A yarn winder's spool stands on a round plate that turns with it under the cake, which grows to 100 mm across. Datum: the centre of the floor that the spool stands on; z along the spool's axis.

Below is a gear's 10 mm stub, z −2 to −11, with two opposite grooves 2 mm wide and 1.5 mm deep. Those are the sizes at its foot: toward its end the stub narrows to 9.8 mm and the grooves widen to 2.2 mm. A 3.9 mm screw fixes the plate to it. The stub's end may carry a moulding mark 0.5 mm high, 3.3 mm off centre, a quarter turn from the grooves.

The spool's foot is 42 mm across. Two opposite tabs reach a radius of 24 mm; they are 26° wide and 2.5 mm high. They must lock by hand within a quarter turn and hold 30 N.

A gear cup turns underneath, its rim at z −13 reaching out to 50 mm. Stay within 65 mm radius and above z −18. The yarn's lower edge falls away outward at about 30°. The maker wants no side movements in this mould. 100,000 a year.

The top is a cone sloping at 26°, close to the angle of the winding, and 121 mm across, so it reaches beyond a full cake. Seven ridges, 0.4 mm high, keep yarn that settles on it from sliding. The rim curves down to z −16.5 and hides the gear cup's edge.

Each tab drops through an opening 31° wide and turns 60° under a lip that leaves 0.2 mm above it. The space under the lip is open through the floor, so the mould's core forms it from below and no side movement is needed. A bump behind each tab, which overlaps its tip by about 0.2 mm, holds the lock closed, and end walls stop the twist.

Two keys in a short hub fit the stub's grooves, and six ribs brace the hub against knocks on the spool. A groove 0.8 mm deep in the seat clears the moulding mark either way round, and leaves 1.2 mm of floor there. The material is ABS, with 2 mm main walls.

CAD program (FreeCAD, mm):

```python
"""Plate."""

from math import asin, atan2, cos, dist, radians, sin, sqrt, tan

import FreeCAD as App
import Part
from FreeCAD import Vector

WALL, RIB, DRAFT, RIB_DRAFT = 2, 1.5, 1.5, 0.6
PLAY = 0.2  # clearance on each side of the spool's foot, and over its tabs
AXLE_SHOULDER = -52
KEY_D = 10
KEY_W = 2
KEY_H = 1.5
RELIEF_W = 3
RELIEF_L = 9
RELIEF_H = 0.8
SOCKET = -39  # the floor that the bobbin stands on, z = 0 below; this and AXLE_SHOULDER are measured from a point on the axis 39 mm above it
PLATE_R, PLATE_TOP, PLATE_RIM, PLATE_SLOPE, PLATE_BROW = 60.5, 7, -16.5, 26, 55
RIDGES, RIDGE_R, RIDGE_PITCH, RIDGE_H = 7, 25.5, 4.7, 0.4
OPENING_R, OPENING_ANGLE = 24.2, 30
TAB_H = 2.5
TAB_ANGLE = 26
TWIST = 60
DETENT = 0.22
FLOOR_RIBS = 6
BOBBIN_FOOT = 21

ORIGIN, X_AXIS, Z_AXIS = Vector(0, 0, 0), Vector(1, 0, 0), Vector(0, 0, 1)


def polar(radius, angle):
    return radius * cos(angle), radius * sin(angle)


def sector(z, height, inner, outer, start, end):
    """Two opposite pieces of a ring, between two angles, drafted from z over the height."""
    start, end = radians(start), radians(end)
    middle = (start + end) / 2

    def outline(z, inset):
        r1, r2 = inner + inset, outer - inset
        turn1, turn2 = asin(inset / r1), asin(inset / r2)
        a = Vector(*polar(r1, start + turn1), z)
        b = Vector(*polar(r2, start + turn2), z)
        c = Vector(*polar(r2, end - turn2), z)
        d = Vector(*polar(r1, end - turn1), z)
        return Part.Wire(
            [
                Part.LineSegment(a, b).toShape(),
                Part.Arc(b, Vector(*polar(r2, middle), z), c).toShape(),
                Part.LineSegment(c, d).toShape(),
                Part.Arc(d, Vector(*polar(r1, middle), z), a).toShape(),
            ]
        )

    inset = abs(height) * tan(radians(DRAFT))
    piece = Part.makeLoft([outline(z, 0), outline(z + height, inset)], True, True)
    return piece.fuse(piece.rotated(ORIGIN, Z_AXIS, 180))


def block(x, length, width, height, draft):
    """A block that starts at x, centred on y, drafted from the underside of the floor over the height."""
    rise = abs(height)
    inset = rise * tan(radians(draft))
    wedge = Part.makeWedge(
        x, 0, -width / 2, -width / 2 + inset, x + inset,
        x + length, rise, width / 2, width / 2 - inset, x + length - inset,
    )
    return wedge.rotated(ORIGIN, X_AXIS, 90 if height > 0 else -90).translated(Vector(0, 0, -WALL))


def plate_height(radius):
    return PLATE_TOP - (radius - BOBBIN_FOOT) * tan(radians(PLATE_SLOPE))


def brow_middle(start, end):
    """The middle of the arc that leaves start along the slope and runs to end."""
    slope = radians(-PLATE_SLOPE)
    chord = atan2(end[1] - start[1], end[0] - start[0])
    x, z = polar(dist(start, end) / 2 / cos((chord - slope) / 2), (chord + slope) / 2)
    return start[0] + x, start[1] + z


def lock_pockets():
    """The two openings that the bobbin's tabs drop through, and the two races that they turn into."""
    openings = sector(
        PLATE_TOP + 1,
        -PLATE_TOP - 1,
        BOBBIN_FOOT - 1,
        OPENING_R + PLAY,
        -OPENING_ANGLE / 2 - 0.5,
        OPENING_ANGLE / 2 + 0.5,
    )
    races = sector(
        -WALL,
        WALL + TAB_H + PLAY,
        BOBBIN_FOOT - 0.5,
        OPENING_R + 0.1,
        -TWIST - TAB_ANGLE / 2 - 0.4,
        1 - OPENING_ANGLE / 2,
    )
    detent_h = 2 * TAB_H + WALL
    for turn in (0, 180):  # detents behind the tabs
        x, y = polar(OPENING_R - PLAY - DETENT + 2, radians(-TWIST + TAB_ANGLE / 2 + 1.5 + turn))
        races = races.cut(Part.makeCone(1.9, 2.1, detent_h, Vector(x, y, -detent_h / 2)))
    return openings, races


def line(start, end):
    return Part.LineSegment(Vector(start[0], 0, start[1]), Vector(end[0], 0, end[1])).toShape()


def arc(start, middle, end):
    return Part.Arc(*[Vector(x, 0, z) for x, z in (start, middle, end)]).toShape()


socket, under = BOBBIN_FOOT + PLAY, WALL / cos(radians(PLATE_SLOPE))
downhill, hub_end = polar(1, radians(-PLATE_SLOPE)), AXLE_SHOULDER + WALL + 0.5 - SOCKET

# they brace the hub against a knock on the bobbin
rib = block(KEY_D / 2 + 1, BOBBIN_FOOT, RIB, hub_end + WALL, RIB_DRAFT)
ribs = Part.makeCompound([rib.rotated(ORIGIN, Z_AXIS, k * 360 / FLOOR_RIBS) for k in range(FLOOR_RIBS)])
rib_ends = Part.makeCone(
    KEY_D / 2 + WALL + 1, BOBBIN_FOOT - 1, -hub_end - WALL - 1, Vector(0, 0, hub_end + 1)
)
# the cone's seam lies between two ribs
ribs = ribs.common(rib_ends.rotated(ORIGIN, Z_AXIS, 180 / FLOOR_RIBS))

# walls round the lock
walls = sector(
    plate_height(OPENING_R + WALL) - 0.5,
    0.5 - plate_height(OPENING_R + WALL) - WALL,
    BOBBIN_FOOT + 1,
    OPENING_R + WALL,
    -TWIST - TAB_ANGLE / 2 - 5,
    OPENING_ANGLE / 2 + 5,
)

inner_brow = (PLATE_BROW - 1, plate_height(PLATE_BROW - 1) - under)
outer_brow = (PLATE_BROW, plate_height(PLATE_BROW))
inner_rim, outer_rim = (PLATE_R - WALL, PLATE_RIM), (PLATE_R, PLATE_RIM)

profile = []
last = inner_brow
for point in (
    (socket + WALL + PLAY, plate_height(socket + WALL + PLAY) - under),
    (socket + WALL, -WALL),
    (KEY_D / 2 + WALL + PLAY, -WALL),
    (KEY_D / 2 + WALL, hub_end),
    (KEY_D / 2 + 0.05, hub_end),
    (KEY_D / 2 - 0.05, -WALL),
    (2.1, -WALL),
    (2.1, 0),
    (socket, 0),
    (socket + 0.1, plate_height(socket + 0.1)),
):
    profile.append(line(last, point))
    last = point

# ridges: round beads of radius 1.15, sunk into the slope
outward = polar(1, radians(90 - PLATE_SLOPE))
sunk = (1.2 - RIDGE_H) * cos(radians(PLATE_SLOPE))
half = sqrt(1.15**2 - sunk**2)
for k in range(RIDGES):
    r = RIDGE_R + k * RIDGE_PITCH
    z = plate_height(r) + RIDGE_H - 1.2
    foot = (r + sunk * outward[0], z + sunk * outward[1])
    start = (foot[0] - half * downhill[0], foot[1] - half * downhill[1])
    end = (foot[0] + half * downhill[0], foot[1] + half * downhill[1])
    profile.append(line(last, start))
    profile.append(arc(start, (r + 1.15 * outward[0], z + 1.15 * outward[1]), end))
    last = end

profile += [
    line(last, outer_brow),
    arc(outer_brow, brow_middle(outer_brow, outer_rim), outer_rim),
    line(outer_rim, inner_rim),
    arc(inner_rim, brow_middle(inner_brow, inner_rim), inner_brow),
]
plate = Part.Face(Part.Wire(profile)).revolve(ORIGIN, Z_AXIS, 360)
plate = plate.fuse(walls).fuse(ribs)

key_l = 2 * KEY_H - 2 * PLAY
for x in (-KEY_D / 2, KEY_D / 2):
    plate = plate.fuse(block(x - key_l / 2, key_l, KEY_W, hub_end + WALL, RIB_DRAFT))

# clears the large gear's gate, whichever way round the keys go in
relief = block(-RELIEF_W / 2, RELIEF_W, RELIEF_L, RELIEF_H, DRAFT)
plate = plate.cut(relief)

for pocket in lock_pockets():
    plate = plate.cut(pocket)

result = plate.removeSplitter()
Part.show(result)
```
